Design the bar that carries a linear guide rail on top of a welded beam, on both walls. On one wall it also locates a gear rack. Heights are from the floor, distances from the beam's middle.
- Beam tube below: top at 610, from 110 to 170 mm out.
- Rail: 28 mm wide, centred 130 mm out, underside at 628; M8 screws at 80 mm pitch, the first 40 mm from the section's joint, reaching 11 mm into the bar.
- Guide blocks pass 6 mm above the rail's underside.
- Rack: back face 108 mm out, heights 598 to 627, pressed outward with 3.4 kN.
- A cover guide fixes to the bar's outer edge, 158 mm out.
- Side load 5 kN; a block can lift with about 10 kN.
- Each wall has 2,960 mm of seat, but the shop's mill table is shorter than 3 m.
- 400 a year.

Rail and rack must stay parallel, so both locate on one bar, cut in one set-up after welding. It is S235 flat bar, 18 mm thick under the rail. M8 threads 13 mm deep, with drilled holes of 15.5 mm, do not break through.

A shoulder takes the side load along the rail's outer edge. It is 4 mm high, which leaves 2 mm under the passing blocks. The inner edge, 108 mm out, is the rack's datum. Only its upper 10 mm is finished; below that the bar is cut back 2 mm, flush with the tube, while it is still loose.

That loose cut is made on the shop's own table, whose length forces two bars to a wall. This one is 1,520 mm, or 19 whole screw pitches, so the row of holes runs on evenly into the next bar. The section is the same for both walls.

CAD program (CadQuery, mm):

```python
"""Long rail seat.

x runs along the bar from the middle of its length, y outward from the rack's datum edge (108 from the beam's middle),
z up from the tube's top (610 from the floor).
"""

import cadquery as cq

BEAM_HALF = 170
BEAM_Z1 = 610
TOP_W = 60
THROAT_HALF = BEAM_HALF - TOP_W
RAIL_Y = 130
RAIL_Z = 628
RAIL_W = 28
RAIL_PITCH = 80
SEAT_Y = 108
SEAT_W = 50
SEAT_T = RAIL_Z - BEAM_Z1
SHOULDER_H = 4
SEAT_LONG = 1520
SEAT_RELIEF = 8  # above it, the seat's inner edge is milled as the rack's datum
THREAD = 8
THREAD_PITCH = 1.25
THREAD_DEPTH = 13
THREAD_SPARE = 2


def tap_drill(size, pitch, depth, spare):
    """Diameter and depth of the drilled hole under a thread."""
    return round(size - pitch, 1), depth + spare * pitch


length = SEAT_LONG

shoulder, foot = RAIL_Y + RAIL_W / 2 - SEAT_Y, THROAT_HALF - SEAT_Y
part = (
    cq.Workplane("YZ")
    .polyline([
        (foot, 0), (SEAT_W, 0), (SEAT_W, SEAT_T + SHOULDER_H), (shoulder, SEAT_T + SHOULDER_H), (shoulder, SEAT_T), (0, SEAT_T),
        (0, SEAT_RELIEF), (foot, SEAT_RELIEF),
    ])
    .close()
    .extrude(length / 2, both=True)
)

rail_plane = cq.Workplane("XY", origin=(0, RAIL_Y - SEAT_Y, SEAT_T))
count = length // RAIL_PITCH
result = (
    part
    .copyWorkplane(rail_plane)
    .rarray(RAIL_PITCH, 1, count, 1)
    .hole(THREAD, THREAD_DEPTH)
    .copyWorkplane(rail_plane)
    .rarray(RAIL_PITCH, 1, count, 1)
    .hole(*tap_drill(THREAD, THREAD_PITCH, THREAD_DEPTH, THREAD_SPARE))
)
```
